Three gears in a row sit in a flat pocket of an aluminium robot fork. The middle one runs on a ball bearing, and this pin carries that bearing. Distances are from the pocket's floor.

- Floor: 23 mm thick, with a 12 mm through bore. Nothing may stand out behind it.
- Bearing: 12 × 32 × 10 mm, inner ring from 6 to 16 mm. It must go on and off by hand.
- The gear has a lip with a 27 mm hole at 4 to 6 mm.
- An 18 mm countersunk washer with an M4 screw holds the ring.
- The two neighbouring gears push the same way, with 1,120 N together at peak. The force reverses but doesn't rotate with the ring.
- Grease; 100 a year.

The load acts 11 mm above the floor: 1,120 N × 11 mm = 12.3 Nm. On a 12 mm pin that is about 73 MPa at the floor, comfortable for 42CrMo4, and the floor's 12 mm bore allows no thicker pin there anyway.

It is turned from bar, with two ground seats. The lower, 12.04 mm, is pressed through all 23 mm of the aluminium and ends flush. The upper is 11.99 mm, so the bearing slips on; that is enough because the load stands still on the inner ring.

Between them a 17 mm collar, 6 mm high, rests on the floor and sets the ring's height. It clears the gear's lip by 5 mm all round.

The upper end stops 0.5 mm short of the ring's face. The washer therefore clamps the ring and not the pin. The M4 thread is 11 mm deep.

The part in CadQuery (millimetres):

```python
"""Idler pin. The pocket's floor lies at Z = 102, and Z points out of the pocket."""

import cadquery as cq

EDGE = 0.5  # lead-in chamfer
TIGHT = 0.04
G6 = 0.01  # off the seat of an inner ring that slips on
PITCH = {3: 0.5, 4: 0.7, 5: 0.8, 6: 1, 8: 1.25, 10: 1.5, 12: 1.75, 16: 2, 20: 2.5}
END_GAP = 0.5
CHEEK_GEAR_FROM = 106
IDLER_BEARING = (12, 32, 10)
FORK_GAP = (-96, 79)
FORK_POCKET_FLOOR = 102


def cylinder(d, z0, z1):
    return cq.Workplane("XY", origin=(0, 0, z0)).circle(d / 2).extrude(z1 - z0)


def tapped(body, top, thread, depth):
    """Blind threads, drilled three pitches deeper."""
    core, end = thread - PITCH[thread], depth + 3 * PITCH[thread]
    hole = (
        cq.Workplane("XZ", origin=(0, 0, top))
        .polyline([
            (0, -end - 0.18 * core),
            (core / 2, -end),
            (core / 2, -depth),
            (thread / 2, -depth),
            (thread / 2, 0),
            (0, 0),
        ])
        .close()
        .revolve(360, (0, 0), (0, 1))
    )
    return body.cut(hole)


IDLER_BEARING_AT = CHEEK_GEAR_FROM + 2
IDLER_PIN_SEATS = [(IDLER_BEARING[0] + TIGHT, FORK_GAP[1], FORK_POCKET_FLOOR),
                   (IDLER_BEARING[0] - G6, IDLER_BEARING_AT, IDLER_BEARING_AT + IDLER_BEARING[2] - END_GAP)]


def make_idler_pin():
    """The inner ring's load stands still, so it slips on, and an end washer clamps it."""
    fork_seat = cylinder(*IDLER_PIN_SEATS[0]).faces("<Z").edges().chamfer(EDGE)
    collar = (
        cylinder(IDLER_BEARING[0] + 5, FORK_POCKET_FLOOR, IDLER_BEARING_AT)
        .edges("%CIRCLE")
        .chamfer(EDGE)
    )
    bearing_seat = cylinder(*IDLER_PIN_SEATS[1]).faces(">Z").edges().chamfer(EDGE)
    pin = fork_seat.union(collar).union(bearing_seat)
    return tapped(pin, IDLER_PIN_SEATS[1][2], 4, 11)


result = make_idler_pin()
```
